Twelve valve cartridges are pushed into a round housing. This part keeps them in, refuses any that is turned wrongly, and carries a circuit board.

Datum: housing axis and foot face.

- Cartridge tails: 7 mm round, 5 mm long, with a flat 2.6 mm from their axis. Eight at radius 29, from 22.5° every 45°, flats outward; four at radius 12.5, from 0° every 90°, flats inward.
- Air pushes each cartridge out with 12 N.
- Housing pegs: 3 mm, 2.5 high, radius 27, at 0° and 90°.
- M3 screws: eight at radius 37.5, from 0°; four at radius 16, from 45°.
- Air fittings: 9 mm, radius 28, at 135° and 225°. Central cable way: 8 mm.
- Board: 10 mm from the foot face, M2.5 screws at radius 30, every 90° from 0°.
- Surrounding bore: radius 41.3.
- Ten a year.

Twelve D-shaped holes do both jobs: their edges hold the cartridges' shoulders, and a cartridge turned wrongly stops the plate from going on. Each hole has 0.5 mm of play on the diameter and a 0.4 mm funnel, since all twelve tails must enter at once.

So many shaped holes, with posts on the other face, suit resin printing at ten a year. The plate is 4 mm thick. Together the cartridges push with about 140 N, which twelve M3 screws share, eight in ears at the rim and four near the middle.

One peg enters a round hole and the other a slot that points to it, so the pegs' spacing can vary. Four posts, 6.4 mm thick and 6 mm long, bring the board to its height. Threaded inserts are bonded into them, because resin threads would crack. The fittings get 10 mm holes.

The model, in CadQuery:

```python
"""Retainer. Z runs along the housing's axis and points into the housing, whose foot face lies at z = -115.4."""

import math
import cadquery as cq

RESIN_BOND_GAP = 0.1
LEAD_IN = 0.4
CARTRIDGE_L = 55
CARTRIDGE_PLAY = 0.4
TAIL_D = 7
TAIL_FLAT = 2.6
TAIL_PLAY = 0.5
OUTER_R, INNER_R, LOOM_D = 29, 12.5, 8
CARTRIDGES = [(OUTER_R, 22.5 + 45 * k) for k in range(8)] + [(INNER_R, 90 * k) for k in range(4)]
TIE_R = 37.5
RIB_R = 3.4
TIES = 8
PEG_D, PEG_L, PEG_PLAY, PEG_SLOT_L, PEG_R, PEG_ANGLES = 3, 2.5, 0.2, 4.4, 27, (0, 90)  # the retainer fits the housing one way only
PLATE_TOP, PLATE_T, PLATE_R = -47, 13, 37.3
RISER_R = 28
SUPPLY_ANGLE = 135
EXHAUST_ANGLE = 225
RETAINER_T = 4
RETAINER_SCREW_R = 16
POST_R = 30
POST_L = 6
PLATE_FOOT = PLATE_TOP - PLATE_T
HOUSING_TOP = PLATE_FOOT
CARTRIDGE_TOP = HOUSING_TOP - CARTRIDGE_PLAY
HOUSING_FOOT = CARTRIDGE_TOP - CARTRIDGE_L
DRIVER_TOP = HOUSING_FOOT - RETAINER_T - POST_L
CLEAR = {2.2: 2.4, 2.5: 2.9, 3: 3.4, 4: 4.5, 5: 5.5, 6: 6.6}  # clearance holes
SMALL_INSERT_L = 4


def polar(r, angle):
    return (r * math.cos(math.radians(angle)), r * math.sin(math.radians(angle)))


def level(z):
    return cq.Workplane("XY", origin=(0, 0, z))


def insert_holes(body, points, d, length, gap=0):
    """For threaded inserts at the points, with room under them for the screw's tip."""
    body = body.pushPoints(points).circle((d + 1 + gap) / 2).cutBlind(length)
    return body.pushPoints(points).circle(d / 2 + 0.2).cutBlind(length + 1.8)


CARTRIDGE_AT = [cq.Location((*polar(r, a), 0), (0, 0, a + 180 * (r == INNER_R))) for r, a in CARTRIDGES]
PEGS = [polar(PEG_R, a) for a in PEG_ANGLES]
TIE_AT = [polar(TIE_R, 360 / TIES * k) for k in range(TIES)]
RISERS = [polar(RISER_R, a) for a in (SUPPLY_ANGLE, EXHAUST_ANGLE)]
POSTS = [polar(POST_R, a) for a in range(0, 360, 90)]
RETAINER_SCREWS = [polar(RETAINER_SCREW_R, a) for a in range(45, 360, 90)]


def eared_disc(r, z, thickness):
    """A disc with an ear at each tie."""
    return (
        level(z)
        .circle(r)
        .extrude(thickness)
        .polarArray(TIE_R - 2, 0, 360, TIES)
        .slot2D(4 + 2 * RIB_R, 2 * RIB_R)
        .extrude(thickness)
    )


def peg_holes(body, depth):
    """A round hole places the piece, and a slot that points to it clocks it, whatever the pegs' distance."""
    near, far = PEGS
    angle = math.degrees(math.atan2(far[1] - near[1], far[0] - near[0]))
    return (
        body.pushPoints([near])
        .circle((PEG_D + PEG_PLAY) / 2)
        .cutBlind(-depth)
        .pushPoints([far])
        .slot2D(PEG_SLOT_L, PEG_D + PEG_PLAY, angle)
        .cutBlind(-depth)
    )


def tail(play, z):
    r = (TAIL_D + play) / 2
    flat = TAIL_FLAT + play / 2
    y = math.sqrt(r**2 - flat**2)
    return level(z).moveTo(flat, y).threePointArc((-r, 0), (flat, -y)).close()


foot = HOUSING_FOOT - RETAINER_T
tail_hole = tail(TAIL_PLAY, foot).extrude(RETAINER_T).val()
funnel = cq.Solid.makeLoft([tail(TAIL_PLAY + 2 * (LEAD_IN - down), HOUSING_FOOT - down).val() for down in (LEAD_IN, 0)])

retainer = eared_disc(PLATE_R, foot, RETAINER_T).pushPoints(POSTS).circle(6.4 / 2).extrude(-POST_L)

for d, points in [(LOOM_D, [(0, 0)]), (10, RISERS), (CLEAR[3], TIE_AT + RETAINER_SCREWS)]:
    retainer = retainer.pushPoints(points).circle(d / 2).cutBlind(RETAINER_T)
retainer = peg_holes(retainer.copyWorkplane(level(HOUSING_FOOT)), PEG_L + 0.5)

for at in CARTRIDGE_AT:
    retainer = retainer.cut(cq.Workplane(obj=tail_hole.moved(at))).cut(cq.Workplane(obj=funnel.moved(at)))

retainer = insert_holes(retainer.copyWorkplane(level(DRIVER_TOP)), POSTS, 2.5, SMALL_INSERT_L, RESIN_BOND_GAP)

result = retainer
```
